- Hangs across the front or the rear of a mower's deck. It lets grass pass and holds back what the blade throws.
- Datum: the row of fixing holes in the deck's wall, eleven holes for M6 at 45 mm pitch.
- The deck is 494 mm wide outside.
- A steel strip, 486 × 26 mm and centred on the row, clamps the flap to the wall.
- The front flap must cover the blade, whose underside is 83 mm below its row.
- With the deck at its lowest, the ground is 91 mm below the rear row.
- Bent by every tuft; sun, rain, petrol splashes, frost.
- 800 a year, one pattern for both places.

Grass has to push it aside thousands of times, so the flap is rubber. EPDM stands sun, rain and frost. Petrol swells it, so a flap that is often splashed will need replacing. It is 4 mm thick.

The length below the holes is 87 mm. That covers the front blade by 4 mm and still clears the ground by 4 mm at the rear, so one pattern serves both. The width of 486 mm matches the clamping strip and stays inside the deck.

Three slits, 2 mm wide, divide the curtain into four tongues. A clump lifts one tongue and the others stay shut. The slits stop 4 mm below the strip, to keep the clamped band whole. A plain slit would end in two sharp corners, and rubber that is bent so often tears from there. So each slit ends 19.5 mm below the row of screws, in the centre of a round hole of 5 mm. The hole takes in both corners, and its top keeps the 4 mm under the strip.

Outline, slits with their round ends and eleven 6.6 mm holes are cut in one stroke of a steel-rule die, a simple tool that 800 a year carries.

CAD program (OpenSCAD, mm):

```openscad
// Flap. About the row of screws.

$fn = 96;
eps = 0.01;

M6_HOLE = 6.6;
FLAP_T = 4;
FLAP_Y = 243;
FLAP_BOTTOM = 124;
FLAP_SLITS = [-92, 14, 120];
SLIT = 2;
SLIT_END_D = 5;
STRIP_H = 26;
FLAP_SCREW_Z = 211;
FLAP_SCREW_PITCH = 45;
FLAP_SCREWS = 11;
CORNER_R = 2;

FLAP_SCREW_Y = [for (k = [0 : FLAP_SCREWS - 1]) (k - (FLAP_SCREWS - 1) / 2) * FLAP_SCREW_PITCH];
FLAP_FOOT = FLAP_BOTTOM - FLAP_SCREW_Z;
SLIT_TOP = -STRIP_H / 2 - 4 - SLIT_END_D / 2;  // a slit ends in the centre of its round hole

module flap_outline() {
    offset(r = CORNER_R) offset(delta = -CORNER_R)
        translate([-FLAP_Y, FLAP_FOOT])
            square([2 * FLAP_Y, STRIP_H / 2 - FLAP_FOOT]);
}

module slit() {
    translate([-SLIT / 2, FLAP_FOOT - eps])
        square([SLIT, SLIT_TOP - FLAP_FOOT + eps]);
    translate([0, SLIT_TOP])
        circle(d = SLIT_END_D);  // no sharp corner for a tear to start from
}

module flap() {
    linear_extrude(height = FLAP_T)
        difference() {
            flap_outline();
            for (y = FLAP_SCREW_Y)
                translate([y, 0]) circle(d = M6_HOLE);
            for (y = FLAP_SLITS)
                translate([-y, 0]) slit();
        }
}

flap();
```
